A vibrating bowl feeder stands on leaning leaf springs and is shaken by a 230 V magnet. This part encloses springs and magnet, to keep out fingers and stray screws.

Heights are counted from the rim of the drive's round base, radii from its axis.

- It stands on the rim, round a spigot of 102.7 mm radius and 12 mm height.
- Two M4 threads enter the spigot radially, opposite each other, 6 mm up. One of the two arcs between them faces the back of the machine.
- The shaking top frame has a radius of 101 mm and lies between 117 and 125 mm. It is already in place, so this part comes down over it.
- The bowl's underside, wider than the frame, is at 125 mm.
- Frame and bowl twist 0.2° and rise about 0.1 mm each way at 100 Hz. They must not be touched.
- Dry workshop, in view of the operator.
- Needed: 240 a year.

This guard carries no load, so a plain tube of 1 mm DC01 sheet is enough. It is laser-cut, rolled and welded along one seam, then powder-coated. At 240 a year that needs no tool of its own.

The inside radius is 103 mm. That leaves 0.3 mm round the spigot before coating, which centres the casing, and 2 mm round the shaking frame. The closed tube can therefore be lowered over the finished drive.

It is 122 mm high. The top edge overlaps the frame's rim by 5 mm, so there is no straight way in above it. It also stops 3 mm under the bowl, far more than the 0.1 mm by which the bowl moves.

Two 4.5 mm holes, 6 mm above the foot and opposite each other, take the M4 screws. The seam lies midway between them, so it can be turned to the back.

The coat insulates the casing from the base and from the screw heads, so with plain screws alone a loose 230 V wire inside could make it live. A ring of 10 mm diameter round one hole is therefore masked from the coat on the outside, and that screw has a toothed washer, 8 mm across, under its head. The 1 mm of bare steel left round the washer is acceptable in a dry workshop. This joins the casing to the base, to which the magnet's earthed core is bolted; the path from casing to earth lead is to be measured on each drive.

The model, in OpenSCAD:

```openscad
// Drive casing. Its foot is at z = 50, on the rim from which the brief counts heights.

$fn = 96;

CLEARANCE_4 = 4.5;
HOOP = 359.9;
DRIVE_BASE_Z = [15, 50];
CASING_R = 104;
CASING_T = 1;
CASING_TOP = 172;
BACK_SEAM = 90;

zs = [DRIVE_BASE_Z[1], CASING_TOP];

// A rolled shell, with the root gap of its butt weld at the angle seam.
module hoop(radius, thickness, seam, span) {
    rotate([0, 0, seam])
        rotate_extrude(angle = HOOP, $fn = 360)
            translate([radius - thickness, span[0]])
                square([thickness, span[1] - span[0]]);
}

difference() {
    hoop(CASING_R, CASING_T, BACK_SEAM, zs);
    // Round one of these holes the outside is masked from the coat, 10 across, for the toothed washer that earths the casing.
    translate([0, 0, zs[0] + 6])
        rotate([0, 90, 0])
            cylinder(d = CLEARANCE_4, h = 2 * CASING_R + 2, center = true);
}
```
